Design the rear stand that holds a slush machine's freezing cylinder out into its bowl. Two per machine, 6,000 a year.

Datum: the cylinder's axis and its flange's front face. The 136 mm flange bears on your rear face, with six screws on a 61 mm radius; the 96 mm cylinder passes forward. The bowl's gasket needs a round seat, 156 mm across, ending 16 mm in front. The bowl's collar is 180 mm across.

The deck lies 87 mm below the axis, with screws 77 mm to each side, 63 mm in front and 15 mm behind. The front ones go down through you, the rear ones come up from below into you. Its drain channel, 124 mm wide and 20 mm deep, runs under you: water must pass, fingers must not. A drive cover meets you 29 mm behind. Two upright M6 lamp contacts stand 10 mm to each side, 21 mm behind, held 155 mm up.

Stay within 93 mm to each side. The cylinder's 4 kg acts 150 mm in front, and a mains gearmotor adds 8 N m about the axis. The tip of the auger round it, 348 mm in front, may sag 4 mm.

Stiffness governs: 4 kg at 150 mm is a steady 6 N m tipping the stand forwards. At 6,000 a year a moulding can combine seat, feet and contact tower. I choose flame-retardant ABS, because a mains drive sits behind it.

The body is a 2.5 mm shell, open to the rear and below so that the core draws. Two hollow feet reach forward past the front screws and widen the base against tipping. Ribs 2.2 mm thick run beside and under the gasket's seat down to the feet, with 1.6 mm cross ribs to the side walls. Six webs brace the flange's screw bosses. I estimate 2.9 mm of sag at the tip, to be measured against the 4 mm.

A baffle hangs 14 mm into the drain channel and leaves about 6 mm below it for water. The tower has two 7 mm holes for M6 threaded inserts.

CAD program (FreeCAD, mm):

```python
"""Support. Carries the evaporator, the gasket's seat and the contact rods for the lid's lamps.

The cylinder's axis is the y axis, and z points up. The flange's front face lies at y = 120; forward is -y.
"""

import FreeCAD as App
import Part
from FreeCAD import Vector
from math import cos, radians, sin, tan

AXIS_Z = 520
WALL = 2.5  # of the mouldings
PILOT, CLEAR = 3.1, 4.5  # holes that 3.9 tapping screws bite into, and that they pass through
TOP_Z = 392
DECK_H = 41
BASIN_REAR, BAFFLE = 137, (58, 14)  # rear end of the basin, the deck's drain channel; the support's baffle in it: half width, depth
SUPPORT_SCREW_X = 77
SUPPORT_SCREW_Y = (57, 135)
COLLAR_R = 90
CYLINDER_D = 96
BOLT_R = 61
SUPPORT_Y, SEAM_Y, TOWER_Y, SEAT_R, SEAT_Y, FOOT_Y, FOOT_TOP = 120, 149, 132, 78, 104, 41, -64.5
FOOT_X, FOOT_NOSE, FOOT_STEP, FOOT_RIM = 65, 7, (4.5, 7), 1.5  # inner side; radius; the step under it: out, high; the gusset runs out as a rim
FRAME_RIB, CROSS_RIB, CROSS_RIB_Z = 2.2, 1.6, (-30, 10, 50)  # the support's ribs, at their roots
RIB_END, TIE_RISE = (SEAM_Y - 1, BASIN_REAR - 3), 5  # where side ribs and tie end; the tie falls to its middle and drips into the basin
SILL = TOP_Z + DECK_H - AXIS_Z
SHOULDER, TOWER = [(92.5, 41), (77, 72, "arc"), (44, 90)], (31, 155)
ROD_X = 10
ROD_Y = 141
ROD_D = 6
ROD_BOSS = (TOWER[1] - 8.2, TOWER[1] - 0.2)
SIDES = (-1, 1)


def level(z):
    return App.Placement(Vector(0, 0, z), App.Rotation())


def front(y):
    return App.Placement(Vector(0, y, 0), App.Rotation(Vector(1, 0, 0), 90))


def side(x):
    return App.Placement(Vector(x, 0, 0), App.Rotation(Vector(1, 1, 1), 120))


def outline(points, plane):
    """A face from corners (u, v), rounded corners (u, v, radius) and points (u, v, "arc") that an arc passes through."""
    edges, n = [], len(points)
    for i, p in enumerate(points):
        q, r = points[(i + 1) % n], points[(i + 2) % n]
        if p[-1] != "arc":
            a, b, c = [Vector(v[0], v[1], 0) for v in (p, q, r)]
            curve = Part.Arc(a, b, c) if q[-1] == "arc" else Part.LineSegment(a, b)
            edges.append(curve.toShape())
    face = Part.Face(Part.Wire(edges))
    for p in points:
        if len(p) == 3 and p[2] != "arc":
            # round the upright edge of a slab and take its underside
            corner = Vector(p[0], p[1], 0.5)
            slab = face.extrude(Vector(0, 0, 1))
            edge = min(slab.Edges, key=lambda e: e.CenterOfMass.distanceToPoint(corner))
            slab = slab.makeFillet(p[2], [edge])
            face = Part.Face(min(slab.Faces, key=lambda f: f.CenterOfMass.z).OuterWire)
    face.Placement = plane
    return face


def mirrored(half):
    """The whole of a symmetric outline, from its right half."""
    return half + [(-p[0], *p[1:]) for p in half[::-1] if p[0]]


def oblong(u0, u1, v0, v1, plane):
    return outline([(u0, v0), (u1, v0), (u1, v1), (u0, v1)], plane)


def inset(face, by):
    return Part.Face(face.OuterWire.makeOffset2D(-by, 2).Wires[0]) if by else face


def lofted(*faces):
    return Part.makeLoft([f.OuterWire for f in faces], True, True)


def prism(face, way, draft=0):
    """A face drawn along a vector; it narrows on the way by the draft angle."""
    way = Vector(*way)
    if not draft:
        return face.extrude(way)
    return lofted(face, inset(face, way.Length * tan(radians(draft))).translated(way))


def block(x0, x1, y0, y1, z0, z1):
    return prism(oblong(x0, x1, y0, y1, level(z0)), (0, 0, z1 - z0))


def peg(a, b, d, tip=None):
    """A cylinder or cone from point a to point b."""
    start = Vector(*a)
    way = Vector(*b) - start
    if tip:
        return Part.makeCone(d / 2, tip / 2, way.Length, start, way)
    return Part.makeCylinder(d / 2, way.Length, start, way)


def across(points, half):
    """A side view (y, z) drawn to both sides."""
    return prism(outline(points, side(-half)), (2 * half, 0, 0))


def pair(solid):
    return [solid, solid.mirror(Vector(0, 0, 0), Vector(1, 0, 0))]


def bolt_circle():
    return [(BOLT_R * cos(radians(a)), BOLT_R * sin(radians(a))) for a in range(0, 360, 60)]


def shoulder_outline(y, bottom, t=0):
    return inset(outline(mirrored([(SHOULDER[0][0], bottom - 2 * t), *SHOULDER, (0, SHOULDER[-1][1] + 3, "arc")]), front(y)), t)


def tower_outline(y, t=0):
    return inset(outline(mirrored([(SHOULDER[-1][0] + 2, SHOULDER[-1][1] - 10), (*TOWER, 7)]), front(y)), t)


def support_body(t):
    """The support's outer form, t under its skin and open behind and below."""
    shoulder = prism(shoulder_outline(SEAM_Y, SILL, t), (0, SUPPORT_Y + t - SEAM_Y, 0), 1)
    face = min(shoulder.Faces, key=lambda f: f.CenterOfMass.y)
    edges = sorted(face.Edges, key=lambda e: e.CenterOfMass.z)[1:]  # all but the bottom one
    return (
        shoulder.makeFillet(3.5 - t, edges)
        .fuse(prism(tower_outline(SEAM_Y, t), (0, TOWER_Y + t - SEAM_Y, 0), 1))
        .fuse(peg((0, SUPPORT_Y + 3, 0), (0, SEAT_Y + t, 0), 2 * (SEAT_R - t) + 0.1, 2 * (SEAT_R - t) - 0.6))
    )


def support_foot(t):
    """The right foot, t under its skin and open below."""
    inner, outer = FOOT_X + t, SHOULDER[0][0] - 0.6 - t
    rows = [(FOOT_Y + t - 1, 1), (SUPPORT_Y + 1, 0), (SEAM_Y - t, 0.4)]
    nose = across([(FOOT_Y + t, SILL - 5), (FOOT_Y + t + 0.4, FOOT_TOP - 0.6 - t, FOOT_NOSE - t), (SEAM_Y, FOOT_TOP + 3 - t), (SEAM_Y, SILL - 5)], 100)
    return lofted(*[oblong(inner + lean, outer - lean, SILL - t, FOOT_TOP - t - lean, front(y)) for y, lean in rows]).common(nose)


def foot_step(t):
    """The step that the right foot stands on, t under its skin and open below."""
    (out, high), outer = FOOT_STEP, SHOULDER[0][0] + 0.2
    return lofted(*[oblong(FOOT_X - 0.7 + lean + t, outer - lean - t, SILL - t, SILL + high - lean - t, front(y)) for y, lean in ((FOOT_Y - out + t, 1), (SEAM_Y - t, 0))])


def support_ribs():
    """Ribs beside and under the gasket's seat take the evaporator's overhang down to the feet; webs brace the flange's bosses."""
    root, (sides, low) = SUPPORT_Y + 1, RIB_END
    inner, outer, wall = SEAT_R - FRAME_RIB + 0.3, SEAT_R + 0.3, SHOULDER[0][0]
    tie = [(0, -inner), (FOOT_X + 2, TIE_RISE - inner), (FOOT_X + 2, TIE_RISE - outer), (0, -outer), (-FOOT_X - 2, TIE_RISE - outer), (-FOOT_X - 2, TIE_RISE - inner)]
    strips = [oblong(inner, outer, FOOT_TOP - 1.5, CROSS_RIB_Z[-1] + 0.3, front(root)), *[oblong(inner + 0.6, wall, z - CROSS_RIB / 2, z + CROSS_RIB / 2, front(root)) for z in CROSS_RIB_Z]]
    ribs = [rib for strip in strips for rib in pair(prism(strip, (0, sides - root, 0), 0.5))]
    ribs.append(prism(outline(tie, front(root)), (0, low - root, 0), 0.5))
    room = prism(shoulder_outline(SEAM_Y, SILL, WALL / 2), (0, root - SEAM_Y, 0), 1)
    web = prism(oblong(CYLINDER_D / 2 + 2, SEAT_R - 1, -CROSS_RIB / 2, CROSS_RIB / 2, front(SEAT_Y + 1)), (0, SUPPORT_Y - SEAT_Y - 5.5, 0), 0.5)
    return [rib.common(room) for rib in ribs] + [web.rotated(Vector(0, 0, 0), Vector(0, 1, 0), a) for a in range(0, 360, 60)]


x, outer, rim = SUPPORT_SCREW_X, SHOULDER[0][0] - 0.6, FOOT_TOP + FOOT_RIM
gusset = across([(FOOT_Y - 0.8, SILL + 1), (SUPPORT_Y + 2.4, SILL + 1), (SUPPORT_Y + 2.4, -10), (111, -24, 12), (93, -53, "arc"), (64, rim), (FOOT_Y - 0.4, rim - 0.6, FOOT_NOSE + 1)], 100)
fin = prism(outline([(outer - 3.8, SUPPORT_Y + 2.4), (outer + 0.15, SUPPORT_Y + 2.4), (outer - 0.85, FOOT_Y - 1), (outer - 2.9, FOOT_Y - 1)], level(SILL)), (0, 0, 80))
gusset = gusset.common(fin).cut(peg((0, FOOT_Y, 0), (0, SUPPORT_Y, 0), 2 * COLLAR_R + 3, 2 * COLLAR_R + 1))

body = (
    support_body(0)
    .fuse(pair(foot_step(0)))
    .cut(support_body(WALL))
    .fuse(pair(support_foot(0)) + pair(gusset))
    .cut(pair(support_foot(WALL)) + pair(foot_step(WALL).common(block(0, 100, 0, FOOT_Y + 2 * WALL, SILL - 5, 0))))
    .fuse(prism(oblong(-BAFFLE[0], BAFFLE[0], SILL - BAFFLE[1], SILL + 5, front(SUPPORT_Y + WALL)), (0, -WALL, 0), 2))  # water passes under it, fingers don't
    .fuse(peg((0, SEAT_Y + 1, 0), (0, SUPPORT_Y - 4, 0), CYLINDER_D + 6.8, CYLINDER_D + 6.4))
    .fuse([peg((u, SEAT_Y + 1, z), (u, SUPPORT_Y, z), 9, 8.4) for u, z in bolt_circle()])
    .fuse(support_ribs())
    .cut([peg((u, SEAT_Y + WALL, z), (u, SUPPORT_Y, z), PILOT) for u, z in bolt_circle()])
    .cut(peg((0, SEAT_Y, 0), (0, SUPPORT_Y, 0), CYLINDER_D + 1, CYLINDER_D + 1.4))
)
for s in SIDES:
    u = s * ROD_X
    rod_boss = outline([(u - 6.3, TOWER_Y + 1), (u + 6.3, TOWER_Y + 1), (u + 6, ROD_Y), (u, ROD_Y + 6, "arc"), (u - 6, ROD_Y)], level(TOWER[1] - 1.5))
    body = (
        body
        .fuse(peg((s * x, SUPPORT_SCREW_Y[0], FOOT_TOP - 2), (s * x, SUPPORT_SCREW_Y[0], SILL), 13.4, 12.6))
        .cut(peg((s * x, SUPPORT_SCREW_Y[0], FOOT_TOP), (s * x, SUPPORT_SCREW_Y[0], SILL + 3), 9.4, 8.6))
        .cut(peg((s * x, SUPPORT_SCREW_Y[0], SILL), (s * x, SUPPORT_SCREW_Y[0], SILL + 4), CLEAR))
        .fuse(peg((s * x, SUPPORT_SCREW_Y[1], FOOT_TOP - 2), (s * x, SUPPORT_SCREW_Y[1], SILL), 9, 8.4))
        .cut(peg((s * x, SUPPORT_SCREW_Y[1], FOOT_TOP - 3), (s * x, SUPPORT_SCREW_Y[1], SILL), PILOT))
        .fuse(prism(rod_boss, (0, 0, ROD_BOSS[0] + 1.5 - TOWER[1])))
        .cut(peg((u, ROD_Y, TOWER[1]), (u, ROD_Y, ROD_BOSS[0]), ROD_D + 1))  # M6 insert
    )

result = body.removeSplitter()
Part.show(result)
```
